- Large wheel of the fast belt stage in a robot's wrist drive: 74 teeth, 3GT, for a 9 mm belt. The motor's pulley has flanges and guides the belt.
- Datum: top of the shaft's head, on its axis.
- Head: Ø26, 4 high, with four M3 threads on Ø19.
- Belt: z = −3.5 to 5.5.
- Above it another motor's Ø8 shaft ends at z = 4.5, 21.6 mm off the axis, and that motor's pulley ends at z = 7.
- Under it lie three screws, 25.5 mm off the axis, that set the belt tension. A key must reach them with this wheel in place.
- Peak 3 N m, 1,300 rpm, dry.
- 1,500 a year.

Toothed 6061 bar with 74 teeth already has the right profile, so the wheel is only turned and drilled, then anodised.

It is 10 mm wide, from z = −4 to 6, which gives the belt 0.5 mm on each side. The motor's pulley guides the belt, so this one needs no flanges.

A Ø26 pocket below centres it on the shaft's head, and four M3 screws clamp it through a 3 mm web. No key is needed: 3 N m at their 9.5 mm radius is about 80 N for each screw.

The top is dished to Ø61, down to z = 3. Without the dish, the motor shaft that ends at 4.5 would run into the wheel. With it, 1.5 mm remain. The rim keeps 3.3 mm under the tooth grooves.

Four Ø8 holes, 25.5 mm from the axis, come over each tension screw in turn as the wheel is rotated.

The part in build123d (millimetres):

```python
"""Idler pulley. Origin: on the head of the idler shaft. A key reaches each of the housing's three screws through the web."""

from math import acos, cos, degrees, pi, radians, sin
from build123d import *

def circle_of(d, count, start=0.0):
    return [(d / 2 * cos(radians(start + 360 * k / count)), d / 2 * sin(radians(start + 360 * k / count))) for k in range(count)]


CLEAR = {3: 3.4, 4: 4.5, 5: 5.5, 8: 9}
LEAD_IN = 0.5
BELT_PITCH = 3
PITCH_LINE = 0.38
GROOVE_DEPTH, GROOVE_R, GROOVE_MOUTH, TOOTH_R = 1.14, 0.85, 2.3, 0.25  # 3GT groove
IDLER_TEETH = 74
IDLER_D = 10
IDLER_HEAD = (26, 4)
IDLER_SCREWS = circle_of(19, 4, 45)
TENSION_SCREW = (-25.5, 0)
IDLER_PULLEY_H, IDLER_WEB, IDLER_RIM, IDLER_HOLE = 10, 3, 61, 8
IDLER_HOLES = circle_of(2 * TENSION_SCREW[0], 4)
CUT = Mode.SUBTRACT
CENTRE = [(0, 0)]


def level(z):
    return Plane.XY.offset(z)


def under(z):
    """A face at height z that looks down; places on it are given as seen from above."""
    return Plane((0, 0, z), x_dir=(1, 0, 0), z_dir=(0, 0, -1))


def places(plane, spots):
    flip = -1 if plane.z_dir.Z < -0.5 else 1
    return [plane.location * Pos(x, flip * y) for x, y in spots]


def outline(plane, corners):
    """A polygon on the plane; a third number rounds that corner."""
    area = sum(a[0] * b[1] - a[1] * b[0] for a, b in zip(corners, [*corners[1:], corners[0]]))
    with BuildSketch() as sketch:
        Polygon(*[c[:2] for c in corners[:: 1 if area > 0 else -1]], align=None)
        for x, y, r in (c for c in corners if len(c) > 2):
            fillet(sketch.vertices().sort_by_distance((x, y, 0))[0], r)
    return plane * sketch.face()


def turned(corners, mode=Mode.ADD):
    """A half section (diameter, z), turned about z."""
    revolve(outline(Plane.XZ, [(d / 2, z) for d, z in corners]), Axis.Z, mode=mode)


def sunk(plane, spots, steps):
    """Holes into the face, each of the steps (diameter, depth)."""
    with BuildPart(mode=Mode.PRIVATE) as tool:
        turned([(0, 0), *[(d, -depth) for d, depth in steps], *([(0, -steps[-1][1])] if steps[-1][0] else [])])
    with Locations(*places(plane, spots)):
        add(tool.part, mode=CUT)


def drilled(plane, spots, d, depth):
    sunk(plane, spots, [(d, 0), (d, depth)])


def seat(plane, spots, d, depth):
    """A bore with its lead-in."""
    sunk(plane, spots, [(d + 2 * LEAD_IN, 0), (d, LEAD_IN), (d, depth)])


def pulley_d(teeth):
    return teeth * BELT_PITCH / pi - 2 * PITCH_LINE


def toothed(teeth, z):
    """The section of 3GT pulley bar: round grooves between round-edged lands."""
    r, step = pulley_d(teeth) / 2, 360 / teeth
    root, corner = Vector(r - GROOVE_DEPTH + GROOVE_R, 0), Vector(r - TOOTH_R, 0).rotate(Axis.Z, degrees(GROOVE_MOUTH / 2 / (r - TOOTH_R)))
    flank = (corner - root).normalized().rotate(Axis.Z, degrees(acos((GROOVE_R + TOOTH_R) / (corner - root).length)))
    side = [root + flank * GROOVE_R, corner - flank * TOOTH_R, corner + (corner.normalized() - flank).normalized() * TOOTH_R, corner.normalized() * r]
    other = [Vector(p.X, -p.Y) for p in side]
    with BuildLine(mode=Mode.PRIVATE) as tooth:
        for half in (side, other):
            Line(*half[:2])
            ThreePointArc(*half[1:])
        ThreePointArc(other[0], (r - GROOVE_DEPTH, 0), side[0])
        ThreePointArc(side[3], Vector(r, 0).rotate(Axis.Z, step / 2), other[3].rotate(Axis.Z, step))
    return level(z) * Face(Wire([edge.rotate(Axis.Z, k * step) for k in range(teeth) for edge in tooth.edges()]))


low, high = -IDLER_HEAD[1], IDLER_PULLEY_H - IDLER_HEAD[1]
with BuildPart() as pulley:
    extrude(toothed(IDLER_TEETH, low), amount=IDLER_PULLEY_H, dir=(0, 0, 1))
    seat(under(low), CENTRE, IDLER_HEAD[0], -low)
    drilled(level(high), CENTRE, IDLER_RIM, high - IDLER_WEB)
    drilled(level(IDLER_WEB), CENTRE, IDLER_D, IDLER_WEB)
    drilled(level(IDLER_WEB), IDLER_SCREWS, CLEAR[3], IDLER_WEB)
    drilled(level(IDLER_WEB), IDLER_HOLES, IDLER_HOLE, IDLER_WEB - low)

result = pulley.part
```
